The outer corners of a leather-covered wooden case need protection from knocks. There are eight, four on each half, so 2400 pieces a year.

Take the corner where the three leather faces would meet as datum. Two faces are upright and one is the underside. The leather is 1 mm thick with its edges folded to a 2 mm radius, over 13 mm beech walls. The upright faces end at the rim, 32.5 mm above the underside.

The case lies on these guards on the table, shut or open, so they must sit level and not scratch. They carry up to 12 N each. When the case is open, the two rear walls face each other 6 mm apart, with guards opposite guards, and these must not touch. The guards are in plain view beside nickel-plated catches.

Knocks and a bright finish suggest metal: 1 mm brass, laser cut, bent, tumbled and nickel-plated to match the catches. A drawn cap would need its own press tool, while two bends make this one from a flat blank.

The face is the middle leaf, and side and sole are bent from it with a 1 mm inner radius. Side and sole meet in a 0.2 mm seam, where the side reaches down over the sole's edge. The outline is an arc of 23 mm radius about the outer corner, with no points to catch on clothes.

The side ends 0.3 mm above the sole's underside. If the two were level, a bend that is 0.2 mm out would set the case on a cut edge and scratch the table; this way the side still clears it by 0.1 mm. The sole's own cut edges do lie on the table, so the bent guards are tumbled before plating to round them.

One domed nail goes through each upright leaf, and none through the sole, which stays flat on the table. The 1.6 mm holes are 11.5 mm from the leather edges. A 10 mm nail ends 9 mm behind the leather face, so the two miss each other inside the wood.

Guard and 1 mm nail head stand 2 mm proud, leaving 2 mm between opposite guards.

The model, in FreeCAD:

```python
"""Corner guard. It fits the corner at the origin."""

import FreeCAD as App
import Part
from FreeCAD import Vector
from math import sqrt

GUARD, GUARD_T, GUARD_BEND, GUARD_PIN, GUARD_SEAM = 23, 1, 1, 11.5, 0.2  # on all eight corners
GUARD_FOLD = sqrt(GUARD**2 - (GUARD_T + GUARD_BEND) ** 2) - GUARD_T - GUARD_BEND  # length of its bends
GUARD_LIFT = 0.3  # the side ends so far above the sole's underside, clear of the table
NAIL_HOLE = 1.6

ORIGIN = Vector(0, 0, 0)
DIAGONAL = Vector(1, 1, 1)  # a turn of 120 degrees about it takes x to y, y to z and z to x


def guard_leaf(u, v, pinned=True):
    """A quadrant about the guard's outer corner, from u and v on."""
    disc = Part.makeCylinder(GUARD, GUARD_T, Vector(-GUARD_T, -GUARD_T, -GUARD_T))
    leaf = disc.common(Part.makeBox(GUARD, GUARD, GUARD_T, Vector(u, v, -GUARD_T)))
    if pinned:
        leaf = leaf.cut(Part.makeCylinder(NAIL_HOLE / 2, 3 * GUARD_T, Vector(GUARD_PIN, GUARD_PIN, -2 * GUARD_T)))
    return leaf


def guard_bend():
    """A quarter of a tube, along z."""
    centre = Vector(GUARD_BEND, GUARD_BEND, GUARD_BEND)
    outer = Part.makeCylinder(GUARD_BEND + GUARD_T, GUARD_FOLD, centre)
    inner = Part.makeCylinder(GUARD_BEND, GUARD_FOLD, centre)
    width = GUARD_BEND + GUARD_T
    quarter = Part.makeBox(width, width, GUARD_FOLD, Vector(-GUARD_T, -GUARD_T, GUARD_BEND))
    return outer.cut(inner).common(quarter)


# Face, side and sole; the side reaches down over the sole's edge
# Tumbling rounds the cut edges before plating; this is not drawn
face = guard_leaf(GUARD_BEND, GUARD_BEND).rotated(ORIGIN, DIAGONAL, -120)
side = guard_leaf(GUARD_BEND, GUARD_LIFT - GUARD_T).rotated(ORIGIN, DIAGONAL, 120)
sole = guard_leaf(GUARD_SEAM, GUARD_BEND, False)

# Side and sole are bent from the face, with a seam between them
side_bend = guard_bend()
sole_bend = guard_bend().rotated(ORIGIN, DIAGONAL, 120)
result = face.multiFuse([side_bend, side, sole_bend, sole]).removeSplitter()
Part.show(result)
```
